Each end of a magnet rotor needs a plate from which metal can be drilled to balance it for 5,000 rpm, without leading the magnets' flux round their ends. The plate holds by itself on a ground steel seat of 28.03 mm: the front one fills the 3 mm between a 31 mm shoulder and the core, and the rear one has 6 mm of seat behind the core. The magnets' outer faces lie on a 50 mm circle, the whole rotor must pass a 51.8 mm bore, it runs about 80 K above room temperature, and 40,000 plates are used a year.

The plate lies close against the magnets' ends, so it must not be magnetic, and it should drill easily: aluminium 6061-T6, turned from tube and parted off.

Aluminium grows faster than the steel seat, and that sets the bore. Over 80 K the fit loses 28 x 11e-6 x 80 = 0.025 mm. A bore of 27.97 mm starts 0.06 mm tight and so keeps more than half its grip when hot. Heated to 150 °C for assembly it opens by about 0.08 mm and slides on without force.

The outside is 48 mm, 1 mm inside the magnets' faces all round, so the plate never comes nearest to the stator. That leaves a ring 10 mm wide for the balancing holes at the rear, and 8.5 mm at the front, where the 31 mm shoulder covers the inner part. It is 3 mm thick, as the front gap asks, and one plate serves both ends. A 0.5 mm chamfer on one side leads it onto the seat.

The model, in FreeCAD:

```python
"""Balance plate."""

import FreeCAD as App
import Part
from FreeCAD import Vector

LEAD_IN = 0.5
PLATE_D, PLATE_T, PLATE_BORE = 48, 3, 27.97  # 0.06 tight, of which rated heat takes 0.03


def band(d0, d1, z0, z1):
    """A plain ring."""
    base = Vector(0, 0, z0)
    outer = Part.makeCylinder(d1 / 2, z1 - z0, base)
    return outer.cut(Part.makeCylinder(d0 / 2, z1 - z0, base))


plate = band(PLATE_BORE, PLATE_D, 0, PLATE_T)
plate = plate.makeChamfer(LEAD_IN, [e for e in plate.Edges if abs(e.CenterOfMass.z) < 1e-6])

result = plate
Part.show(result)
```
